- Sits between the gear of a small hollow robot drive and whatever bracket the drive turns.
- Datum: the front face of the gear's output carrier. It has four M4 threads on an 18 mm circle at 40, 140, 220 and 320°, and two 4 mm drive pins at 0 and 180° that reach on into the bracket.
- The output bearing's inner ring, bore 25, stands 1.5 mm ahead of that face. It must be clamped against the carrier, whatever its exact width.
- The drive's fixed mounting plate surrounds this part: 35 mm opening, front face at least 4 mm ahead of the datum.
- The turning bracket starts at 4.5 mm. It has a recess of 31 mm, 1 mm deep, to be centred by.
- A press sleeve of nearly 11 mm must pass through the middle during assembly; later, cables do.
- Peak torque 27 N m.
- Eleven in each robot, 550 a year.

Clamping the ring for certain is the main point. I let a 25 mm spigot enter the ring and stop it 0.2 mm short of the carrier. The rim then lands on the ring first, and the four screws squeeze ring, not flange.

The rim is 30.96 mm across. It clears the fixed plate's opening by 2 mm all round and reaches 5.5 mm ahead of the datum, so its last millimetre fills the bracket's recess and centres it. Chamfers of 0.4 mm lead it in.

Torque goes through the pins: 27 N m at 9 mm radius is 1.5 kN each, even with no friction under the screws. Their two holes are reamed to 4 mm, and the screws have 4.5 mm clearance. The 11 mm bore passes the sleeve.

All diameters are concentric, so it is turned from 7075 bar, then drilled and reamed.

The part in CadQuery (millimetres):

```python
"""Small output flange."""

import math
import cadquery as cq

SEAM = 0.5
FLANGE_GAP = 0.2
SLIP = 0.04  # play on a diameter, also the gap for retaining compound
LEAD_IN = 0.4
CLEARANCE = {2: 2.4, 2.5: 2.9, 3: 3.4, 4: 4.5, 5: 5.5}

PILOT = 1.5  # the output bearing stands proud and centres the module in its bracket
RECESS = 1  # the output flange centres the next bracket

bearing_bore = 25
rotor_bearing_bore = 10
plate = 4  # thickness of the bracket that carries it and clamps its bearing
thread, circle, angles = 4, 18, (40, 140, 220, 320)
pins = (0, 180)  # angles of the two fitted drive pins, which have the screws' size and circle
flange = 31

anvil_way = rotor_bearing_bore + 2 * SEAM  # through flange and carrier, on to the end of the eccentric shaft
flange_top = plate + SEAM + RECESS


def round_places(circle, angles):
    return [
        (circle / 2 * math.cos(math.radians(angle)), circle / 2 * math.sin(math.radians(angle)))
        for angle in angles
    ]


bore, spigot, out, top, c = anvil_way / 2, bearing_bore / 2, (flange - SLIP) / 2, flange_top, LEAD_IN
flange_profile = [
    (bore, FLANGE_GAP),
    (spigot - c, FLANGE_GAP),
    (spigot, FLANGE_GAP + c),
    (spigot, PILOT),
    (out, PILOT),
    (out, top - c),
    (out - c, top),
    (bore + c, top),
    (bore, top - c),
]

piece = cq.Workplane("XZ").polyline(flange_profile).close().revolve(360, (0, 0), (0, 1))

piece = (
    piece.faces(">Z")
    .workplane(origin=(0, 0, 0))
    .pushPoints(round_places(circle, angles))
    .hole(CLEARANCE[thread])
)

# Reamed, with the lead-in toward the module.
piece = (
    piece.faces("<Z")
    .workplane(origin=(0, 0, 0))
    .pushPoints(round_places(circle, pins))
    .cskHole(thread, thread + 2 * LEAD_IN, 90)
)

result = piece
```
